A ceramic insulator must be sealed into a steel tube that grows much more than it does. This part bridges the two and is the grounded side of a 20 kV seal. Measure in mm from its rim, at the vacuum end.

Requirements:
- Steel side: a lip of Ø11.3 bore and 0.5 wall ends flush with the rim. A stop faces the rim at 6.5, with a Ø10 bore behind it. Steel grows 17 ppm/K.
- Ceramic side: a Ø9 barrel ends in a shoulder at 5.7, which rests on this part. A Ø8 land follows to 11.7, with a 0.2 root radius and a solderable metal coat 0.03 thick added to it. Alumina grows 7 ppm/K.
- Both joints are helium-tight, under 10⁻⁹ mbar·l/s, through repeated 450 °C bakes.
- Axial load toward the rim: 25 N from the ceramic, 30 N at the steel joint.
- No trapped gas on the vacuum side.
- Quantity: 1,000 a year.

The ceramic joint is the brittle one, so the material follows the ceramic: Kovar, annealed and nickel-plated for a silver-copper braze. The steel's extra growth is left to the rim, which is edge-welded to the lip. The cup wall is 0.5 mm, equal to the lip, so both flex and melt alike.

The cup is Ø11.25, a slide fit in the lip. Its 0.8 mm floor fills the space between shoulder and stop. Inside, the Ø10.25 well clears the barrel by 0.6 mm a side and stays open to the vacuum.

The band has a 0.4 mm wall and a Ø8.15 bore. After the ceramic's coat and 0.005 mm of nickel, the braze gap is 0.04 mm. The lap of about 3.2 mm sees only 25 N/80 mm² = 0.31 MPa. A 0.1 mm chamfer clears the land's root.

At 1,000 a year drawing dies do not pay. I turn it from bar, with bores that narrow one way so that one chucking cuts every seat.

The part in CadQuery (millimetres):

```python
"""Seal sleeve."""

import cadquery as cq

WELD_PLAY = 0.05  # on the diameter, sleeve in shell
BAND_PLAY = 0.15  # round the ceramic, where metallising and nickel take 0.07 of it
EDGE = 0.1
INNER_LIP_AT = 2.5
SEAT_D = 11.3
SEAT_DEPTH = 9
LAND_D = 8
CUP_WALL, BAND_WALL, WELL_FLOOR = 0.5, 0.4, 0.8
SLEEVE_L, CUP_CHAMFER = 9, 0.2
CUP_D, CUP_L = SEAT_D - WELD_PLAY, SEAT_DEPTH - INNER_LIP_AT
WELL_D, WELL_L = CUP_D - 2 * CUP_WALL, CUP_L - WELL_FLOOR
BAND_BORE = LAND_D + BAND_PLAY
BAND_OD = BAND_BORE + 2 * BAND_WALL

cup = cq.Workplane("XY").circle(CUP_D / 2).extrude(CUP_L).edges(">Z").chamfer(CUP_CHAMFER)
band = cq.Workplane("XY").circle(BAND_OD / 2).extrude(SLEEVE_L)
well = cq.Workplane("XY").circle(WELL_D / 2).extrude(WELL_L)
bore = cq.Workplane("XY").circle(BAND_BORE / 2).extrude(SLEEVE_L)

sleeve = cup.union(band).cut(well).cut(bore)
well_floor = sleeve.faces("|Z").faces(">Z[1]")
sleeve = well_floor.edges(cq.selectors.RadiusNthSelector(0)).chamfer(EDGE)  # clears the root of the land

result = sleeve
```
